A screwed cap closes the top of a fuse tube, clamps the fuse link and is itself the upper contact, at 100 A. Datum: the end face of the tube's threaded neck, Z up.

- Neck: M22 × 1.5 external thread, 15 mm long.
- Link button: 12.7 or 19 mm across, 3 mm thick or thinner, lying on the neck. The cap must clamp all of them.
- With a 3 mm button, the cap's top lies at Z 15.5.
- A sprung silvered dome presses on the top with about 90 N: flat floor 16 mm across, walls at 45°, 3.7 mm deep. The cap must snap into it and centre itself.
- In the dome's middle a steel rivet head, 6.5 mm across, stands 1.1 mm down. It must not touch.
- Gas pushes up with 1 kN when the fuse blows.
- Line workers undo it with a spanner. Outdoors.
- Quantity: 100,000 a year.

Turned from 25.4 mm hexagon bar, the cap gets its spanner flats for nothing. C360 brass cuts fast and conducts; silver keeps the contact faces from tarnishing into a high resistance.

The thread is 10.5 mm long, followed by a 3 mm undercut of 22.4 mm. On a thin button the neck runs on into the undercut, so the cap still clamps.

The hexagon is 17 mm high, more than the 13.5 mm bore, because a 22 mm round could not contain a 22 mm thread. Above it the metal is solid and takes the gas load.

The crown is 22 mm across with a 3 mm edge radius. It enters the dome about 2.5 mm and touches the 45° walls on a ring about 20 mm across, which centres it and makes the snap.

That leaves only about 1.2 mm over the top, too near the 1.1 mm rivet head. A relief, 10 mm across and 1.5 mm deep, clears it. Overall length is 26 mm.

The part in CadQuery (millimetres):

```python
"""Cap. Z = 0 is its open lower end, 10.5 mm below the neck's end face on a 3 mm button."""

import math

import cadquery as cq

HOLDER_L = 288
TUBE_Z = -3
TUBE_L = 249
SOCKET_L = 30
FERRULE_L = 35.5
NECK_L = 18
THREAD_D = 22
UNDERCUT_D, UNDERCUT_W = 22.4, 3  # lets the cap run down onto the thinnest button
BUTTON_T = 3
CAP_AF, CAP_L, CAP_HEX, HEX_LAND, CROWN_D, CROWN_R = 25.4, 26, 17, 0.3, 22, 3
RELIEF_D, RELIEF_H = 10, 1.5  # clears the guide rivet, so that the cap bears on silver only
FERRULE_Z, CAP_Z = TUBE_Z + TUBE_L - SOCKET_L, TUBE_Z + HOLDER_L - CAP_L
BUTTON_Z = FERRULE_Z + FERRULE_L + NECK_L
CAP_BORE_L = BUTTON_Z + BUTTON_T - CAP_Z
CAP_THREAD_L = CAP_BORE_L - UNDERCUT_W


def hexagon(af, height):
    prism = cq.Workplane("XY").polygon(6, af / math.cos(math.pi / 6)).extrude(height)
    return (
        cq.Workplane("XY")
        .circle(0.6 * af)
        .extrude(height)
        .edges("%CIRCLE")
        .chamfer(0.1 * af - HEX_LAND)
        .intersect(prism)
    )


thread = cq.Workplane("XY").circle(THREAD_D / 2).extrude(CAP_THREAD_L)
undercut = (
    cq.Workplane("XY", origin=(0, 0, CAP_THREAD_L))
    .circle(UNDERCUT_D / 2)
    .extrude(UNDERCUT_W)
)
relief = (
    cq.Workplane("XY", origin=(0, 0, CAP_L))
    .circle(RELIEF_D / 2)
    .extrude(-RELIEF_H)
)

cap = (
    cq.Workplane("XY")
    .circle(CROWN_D / 2)
    .extrude(CAP_L)
    .faces(">Z")
    .edges()
    .fillet(CROWN_R)
    .union(hexagon(CAP_AF, CAP_HEX))
    .cut(thread)
    .cut(undercut)
    .cut(relief)
)

result = cap
```
